Design the roof of the round guard over a magazine's tool disc. Positions are from the disc's axis; the spindle comes from -x.

- Stainless skirt: 397 mm inside, open toward -x.
- Spindle flange: 130 mm across, enters until its axis is at x = -160; keep 5 mm free round it.
- Bearing housing: 74 mm body through the roof, with a shoulder above. On its 86 mm circle are M5 threads at 0, 90, 180 and 270 degrees, and 4 mm pins at 22.5 and 202.5 degrees.
- Four M6 screws with 10 mm heads, midway between those threads, are tightened from below with the guard in place.
- M12 sensor at radius 135, -22.5 degrees; it must return to its place after service.
- Door posts with 5.9 mm spigots at (70.7, -33.0) and (171.4, -83.4).
- Set down, the 40.5 kg magazine rests on the skirt: 397 N.
- Coolant and chips. 300 a year.

One flat plate can close the guard and place everything that stands on it, so it is laser-cut from 304, which needs no paint against coolant and welds to a stainless skirt.

It is 3 mm thick because the magazine's weight passes from the housing through this plate to the skirt. A 1.5 mm sheet would be an eighth as stiff, as (1.5 / 3)³ shows.

The outline is 397 mm across and fits inside the skirt. The mouth is 140 mm wide and ends in a half circle round x = -160, which leaves the 5 mm round the flange.

The centre hole of 74.5 mm clears the housing. Four notches, 12 mm wide, run outward from it, so the M6 heads pass through the fitted guard. The M5 holes have play, which would let the sensor shift; two reamed 4 mm holes on the pins prevent that. The sensor's hole is 12.5 mm and the posts' holes are 6 mm.

The part in CadQuery (millimetres):

```python
"""Guard top."""

import math
import cadquery as cq

SHEET = 1.5  # covers
GUARD_D = 400
GUARD_TOP_T = 3  # bears the magazine when it is set down on its guard
GUARD_NOTCH_W, GUARD_PIN_ANGLE = 12, 22.5  # ways in to the housing's screws; two pins locate the guard, and with it the home sensor
MOUTH_W = 140  # lets in a spindle nose or cartridge flange of 130
POST_SPIGOT = 6
POST_NECK = 4
STOP_POST_R, STOP_POST_ANGLE = 78, -25
SPRING_POST_R = 110
SPRING_POST_ANGLE = -88
DOOR_SPRING = (1.3, 12, 175, 150, 100)  # wire, outside, fitted and free length over its hooks, coils; 11 N shut, 33 N open at 266 long
DOOR_SPRING_ANGLE = 9
HOUSING_D = 74
HOUSING_CIRCLE = 86
STATION_R = 160
FINGER_PIN_D = 4
HOME_R = 135
HOME_ANGLE = -22.5
SENSOR_HOLE = 12.5
CLEAR = {3: 3.4, 4: 4.5, 5: 5.5, 6: 6.6, 8: 9}


def polar(r, angle):
    return r * math.cos(math.radians(angle)), r * math.sin(math.radians(angle))


def circle(d, count, start=0):
    return [polar(d / 2, start + 360 * k / count) for k in range(count)]


GUARD_PINS = circle(HOUSING_CIRCLE, 2, GUARD_PIN_ANGLE)
STOP_POST_AT, SPRING_POST_AT, HOME_AT = polar(STOP_POST_R, STOP_POST_ANGLE), polar(SPRING_POST_R, SPRING_POST_ANGLE), polar(HOME_R, HOME_ANGLE)
HOOK_REACH = (POST_NECK + DOOR_SPRING[0]) / 2  # each loop of the door's spring bears on the far side of its groove
SPRING_WAY = cq.Vector(*polar(1, DOOR_SPRING_ANGLE))
SPRING_FROM = cq.Vector(*SPRING_POST_AT) - SPRING_WAY * HOOK_REACH
SPRING_TO = SPRING_FROM + SPRING_WAY * DOOR_SPRING[2]
ANCHOR_AT = (SPRING_TO - SPRING_WAY * HOOK_REACH).toTuple()[:2]


top = (
    cq.Workplane("XY")
    .circle(GUARD_D / 2 - SHEET)
    .circle(HOUSING_D / 2 + 0.25)
    .extrude(GUARD_TOP_T)
)

for angle in (-45, 45):
    notch = (
        cq.Workplane("XY")
        .slot2D(HOUSING_CIRCLE + GUARD_NOTCH_W, GUARD_NOTCH_W, angle)
        .extrude(GUARD_TOP_T)
    )
    top = top.cut(notch)

mouth = (
    cq.Workplane("XY", origin=(-STATION_R - MOUTH_W / 2, 0, 0))
    .slot2D(2 * MOUTH_W, MOUTH_W)
    .extrude(GUARD_TOP_T)
)
top = top.cut(mouth)

result = (
    top.faces(">Z")
    .workplane(origin=(0, 0, GUARD_TOP_T))
    .pushPoints(circle(HOUSING_CIRCLE, 4))
    .hole(CLEAR[5])
    .pushPoints([STOP_POST_AT, ANCHOR_AT])
    .hole(POST_SPIGOT)
    .pushPoints([HOME_AT])
    .hole(SENSOR_HOLE)
    .pushPoints(GUARD_PINS)
    .hole(FINGER_PIN_D)
)
```
